This lid closes a robot vacuum's flat gear tray and carries motor, battery and board on top. The datum is the main shaft's axis at the tray's rim. Fixed 2 mm gear pins end at rim level at (10.9, 13), (34.5, 17.4), (−12.3, 19.2) and (−36, 15.8). The hubs of their gears end 1.6 mm below the rim; under the board's screws the gears end 4 mm below it. The shaft's upper bush has a 4 mm body and a 6 mm flange below. A crown gear at (−16, 0) has its 6.2 mm pinion in the tray and its web 4.35 mm above the rim; the motor's pinion presses it down at (−6, 0). The motor, 15.1 mm high, lies along y 0 from x −1 to 24. The board sits 4.5 mm up on screws at (−44, 11) and (−45, 41.5), with a 2 N button at (−35, 9) and a row of plugs at x −56, from y 11 to 35.5. A cell of 14.5 × 52.5 mm lies along y at (57, 37) on a foam pad, its axis 9.35 mm up; ribs of the robot's housing hold it down from above. Four 2.3 mm screws pass at (±28.5, 32.5) and (±32, −0.5). 200,000 a year.

Four pins and a shaft cannot all locate one moulding, so only two pins do. The first has a round hole with 0.05 mm of play. The farthest, 47 mm away, has a slot 0.5 mm longer than the pin. The other two holes have 0.35 mm of room.

The lid is a 1.4 mm ABS plate, moulded in one with the supports for what it carries. The bush is pressed in from below. A 7 mm hole passes the crown's pinion, and a 2 mm post stops 0.05 mm under the crown's web, so it cannot bend away from the motor's pinion.

The motor lies flat on the plate. Two screw posts carry the board. Two thinner ones, one right under the button, take the push on the switch and the plugs. The cell lies in an open box with walls about 1.3 mm thick, which end 1 mm above its middle. Two slotted combs guide the leads over the gearbox.

The part in build123d (millimetres):

```python
"""Gear lid. The origin is the robot's centre on the floor; the brief's datum is at (0, -57, 27.4), with the same axes."""

from functools import cache
from math import acos, atan2, cos, degrees, dist, radians, sin, tan
from build123d import *

DRAFT = 0.6
WALL, THIN = 1.4, 1.2
THIN_BLEND = THIN / 2
SIDES = (1, -1)
CUT = Mode.SUBTRACT
SCREW_D = 2.3
PILOT_D = 1.9
CLEAR_D = 2.6
BOSS_D = 5
PIN_D = 2
BUTTON = (-35, -48)
BRUSHES = [(s * 55, -22) for s in SIDES]
TURRET = (0, -57)
MOTOR_FLATS = 15.1
MODULE = 0.5
SHIFT = 0.2
PINION_TEETH = 10
CROWN_TEETH = 40
WHEEL_TEETH = 54
TAKEOFF_TEETH, IDLER_TEETH, BRUSH_TEETH = 20, 48, 60
FACE = 3
HUB_D = 4.4
GATE_ROOM = 0.55
GEAR_Z = 20.4
GEAR_LID_Z = 27.4
CASE_Z = 28.8
PIN_Z = 19.4
PIN_L = 8
PIN_BOSS_Z = 26
CASE_CORNERS = [(13, -74.5, 12), (73, -36.5, 16), (73, -4, 17), (47, -4, 12), (26, -20.5, 6)]  # x, y, radius; mirrored
CASE_SCREWS = [(s * 28.5, -24.5) for s in SIDES]
COVER_SCREWS = [(s * 32, -57.5) for s in SIDES]
PIN_FIT, PIN_ROOM, PIN_SLOT = 0.05, 0.35, 0.5  # play of the pins in the lid: where they locate it, where they don't, and along the slot
BUSH_D = 4
BUSH_L = 1.8
BUSH_FLANGE_D = 6
BUSH_FLANGE_T = 0.8
FIRST_IDLER_ANGLE, REVERSER_ANGLE = 50, 165
BOARD = (-45, -32)
BOARD_Z = 31.9
BOARD_HOLES = [(1, -14), (0, 16.5)]
PLUG_X = -11
CELL = (57, -20)
CELL_D = 14.5
CELL_L = 52.5
CELL_Z = 36.75
WIRE_COMBS, COMB_Y, COMB_W, COMB_Z = (-20, 4), -33, 11.4, 37


def toward(start, length, angle):
    return start[0] + length * cos(radians(angle)), start[1] + length * sin(radians(angle))


def bearing(start, end):
    return degrees(atan2(end[1] - start[1], end[0] - start[0]))


def centres(*teeth):
    return MODULE * sum(teeth) / 2


def between(idler, brush, side):
    """The place of the idler gear that meshes with another idler gear and with a brush gear."""
    a, b, c = centres(IDLER_TEETH, IDLER_TEETH), centres(IDLER_TEETH, BRUSH_TEETH), dist(idler, brush)
    return toward(idler, a, bearing(idler, brush) - side * degrees(acos((a * a + c * c - b * b) / (2 * a * c))))


BOARD_SCREWS = [(BOARD[0] + x, BOARD[1] + y) for x, y in BOARD_HOLES]
BOARD_RESTS = [BUTTON, (BOARD[0] + PLUG_X - 2.5, BOARD[1])]
CROWN = toward(TURRET, centres(PINION_TEETH, WHEEL_TEETH), 180)
MOTOR_Z = CASE_Z + MOTOR_FLATS / 2
CROWN_ROOT = MODULE * (PINION_TEETH / 2 + SHIFT + 1.2)  # from a pinion's axis to the root of its crown
FIRST_IDLER = toward(TURRET, centres(TAKEOFF_TEETH, IDLER_TEETH), FIRST_IDLER_ANGLE)
REVERSER = toward(FIRST_IDLER, centres(IDLER_TEETH, IDLER_TEETH), REVERSER_ANGLE)
IDLER_GEARS = [FIRST_IDLER, between(FIRST_IDLER, BRUSHES[0], 1), REVERSER, between(REVERSER, BRUSHES[1], -1)]


def lean(height, angle=DRAFT):
    return abs(height) * tan(radians(angle))


def outline(corners, plane=Plane.XY):
    """A polygon; a corner's third number is its radius."""
    with BuildSketch() as sketch:
        turn = sum(a[0] * b[1] - a[1] * b[0] for a, b in zip(corners, [*corners[1:], corners[0]]))
        Polygon(*[c[:2] for c in corners][:: 1 if turn > 0 else -1], align=None)
        for x, y, radius in (c for c in corners if len(c) == 3):
            fillet(sketch.vertices().sort_by_distance((x, y, 0))[0], radius)
    return plane * sketch.sketch


def oblong(width, length, radius=0, at=(0, 0)):
    with BuildSketch() as sketch, Locations(at):
        RectangleRounded(width, length, radius) if radius else Rectangle(width, length)
    return sketch.sketch


def stadium(length, width, at=(0, 0), grow=0):
    with BuildSketch() as sketch, Locations(at):
        SlotOverall(length + 2 * grow, width + 2 * grow)
    return sketch.sketch


def prism(sketch, start, end, angle=DRAFT, mode=Mode.ADD):
    """The sketch drawn from one height to another, narrowing by the draft angle."""
    root = Plane((0, 0, start), z_dir=(0, 0, end - start))
    with BuildPart() as drawn:
        extrude(Pos(0, 0, start) * sketch, abs(end - start), dir=root.z_dir)
        if angle:
            draft(drawn.faces() - drawn.faces().filter_by(Plane.XY), root, angle)
    return add(drawn.part, mode=mode)


def block(x0, x1, y0, y1, start, end, angle=DRAFT, mode=Mode.ADD):
    return prism(oblong(abs(x1 - x0), abs(y1 - y0), at=((x0 + x1) / 2, (y0 + y1) / 2)), start, end, angle, mode)


def turned(profile, spots=((0, 0),), mode=Mode.ADD):
    """A profile of (radius, height) turned about an upright axis at each spot."""
    with BuildPart() as body:
        revolve(outline(profile, Plane.XZ), Axis.Z)
    return add([Pos(x, y) * body.part for x, y in spots], mode=mode)


def posts(spots, diameter, start, end, angle=DRAFT, mode=Mode.ADD):
    """Round bosses that have the diameter at their end, and grow toward their start."""
    return turned([(0, start), (diameter / 2 + lean(end - start, angle), start), (diameter / 2, end), (0, end)], spots, mode)


def holes(spots, diameter, start, end, angle=0):
    return posts(spots, diameter, start, end, angle, CUT)


def pilots(spots, mouth, floor):
    """Cored holes for tapping screws, with a lead-in."""
    way = 1 if floor > mouth else -1
    turned([(0, mouth), (SCREW_D / 2 + 0.05, mouth), (PILOT_D / 2, mouth + way * 0.5), (PILOT_D / 2 - lean(floor - mouth, 0.55), floor), (0, floor)], spots, CUT)


def bore(diameter, mouth, end, spots=((0, 0),)):
    """A seat for a pin or shaft, with a lead-in."""
    way = 1 if end > mouth else -1
    turned([(0, mouth), (diameter / 2 + 0.2, mouth), (diameter / 2, mouth + way * 0.3), (diameter / 2, end), (0, end)], spots, CUT)


def blend(body, radius, z=None):
    """Rounds the sharp inside corners that lie at a height, or else those that stand upright."""
    sides = {}
    for face in body.faces():
        for edge in face.edges():
            heights = [(edge @ along).Z for along in (0, 0.5, 1)]
            upright = abs(heights[2] - heights[0]) > 0.95 * edge.length
            if upright if z is None else all(abs(height - z) < 0.001 for height in heights):
                sides.setdefault(edge, []).append(face.normal_at(edge @ 0.5))
    return fillet([edge for edge, normals in sides.items() if normals[0].cross(normals[-1]).dot(edge % 0.5) < -0.5], radius)


def case_outline(inset=0):
    with BuildSketch() as sketch:
        add(outline([*CASE_CORNERS, *[(-x, y, r) for x, y, r in reversed(CASE_CORNERS)]]))
        if inset:
            offset(amount=-inset)
    return sketch.sketch


def bush_seat(z):
    holes([TURRET], BUSH_FLANGE_D + 2 * GATE_ROOM, z, z + BUSH_FLANGE_T)
    bore(BUSH_D, z + BUSH_FLANGE_T, z + BUSH_L, [TURRET])


@cache
def make_gear_lid():
    """One gear pin in a round hole and the farthest in a slot locate it on the tray; the other two have room."""
    cell_foot, cell_box = (oblong(CELL_D + 2.9 + 2 * grow, CELL_L + 3.4 + 2 * grow, 2.2 + grow, CELL) for grow in (THIN_BLEND + 0.2, 0))
    (near, *others, far), pin_top = IDLER_GEARS, PIN_Z + PIN_L + 0.2
    slot = [Pos(*far, z) * Rot(0, 0, bearing(near, far)) * stadium(PIN_D + PIN_SLOT, PIN_D + PIN_FIT, grow=grow) for z, grow in ((PIN_BOSS_Z, 0.2), (PIN_BOSS_Z + 0.3, 0), (pin_top, 0))]
    with BuildPart() as lid:
        prism(case_outline(), GEAR_LID_Z, CASE_Z, 0)
        holes(CASE_SCREWS + COVER_SCREWS, CLEAR_D, GEAR_LID_Z, CASE_Z)
        holes([CROWN], MODULE * PINION_TEETH + 2, GEAR_LID_Z, CASE_Z)
        bush_seat(CASE_Z - BUSH_L)
        posts(IDLER_GEARS, HUB_D + 0.2, GEAR_LID_Z, PIN_BOSS_Z)
        bore(PIN_D + PIN_FIT, PIN_BOSS_Z, pin_top, [near])
        bore(PIN_D + PIN_ROOM, PIN_BOSS_Z, pin_top, others)
        loft(slot, ruled=True, mode=CUT)
        posts(BOARD_SCREWS, BOSS_D, CASE_Z, BOARD_Z)
        posts(BOARD_SCREWS, BOSS_D - 0.5, GEAR_LID_Z, GEAR_Z + FACE + 0.6)
        pilots(BOARD_SCREWS, BOARD_Z, GEAR_Z + FACE + 1.5)
        posts(BOARD_RESTS, 2.6, CASE_Z, BOARD_Z)  # take the push on the switch and on the plugs
        for x in WIRE_COMBS:
            block(x - 0.8, x + 0.8, COMB_Y - COMB_W / 2 - 1.8, COMB_Y + COMB_W / 2 + 1.8, CASE_Z, COMB_Z + 6)
            block(x - 2, x + 2, COMB_Y - COMB_W / 2, COMB_Y + COMB_W / 2, COMB_Z + 6, COMB_Z, 1, CUT)
        posts([toward(CROWN, MODULE * CROWN_TEETH / 2, 0)], 2, CASE_Z, MOTOR_Z - CROWN_ROOT - WALL - 0.05)  # backs the crown under its pinion
        # The cell lies in an open-topped box; ribs of the robot's housing hold it down from above
        prism(cell_foot, GEAR_LID_Z, CASE_Z, 0)
        prism(cell_box, CASE_Z, CELL_Z + 1)
        prism(oblong(CELL_D + 0.4, CELL_L + 0.6, 0.9, CELL), CELL_Z + 1, CASE_Z, mode=CUT)
        blend(lid, THIN_BLEND, CASE_Z)
    return lid.part


result = make_gear_lid()
```
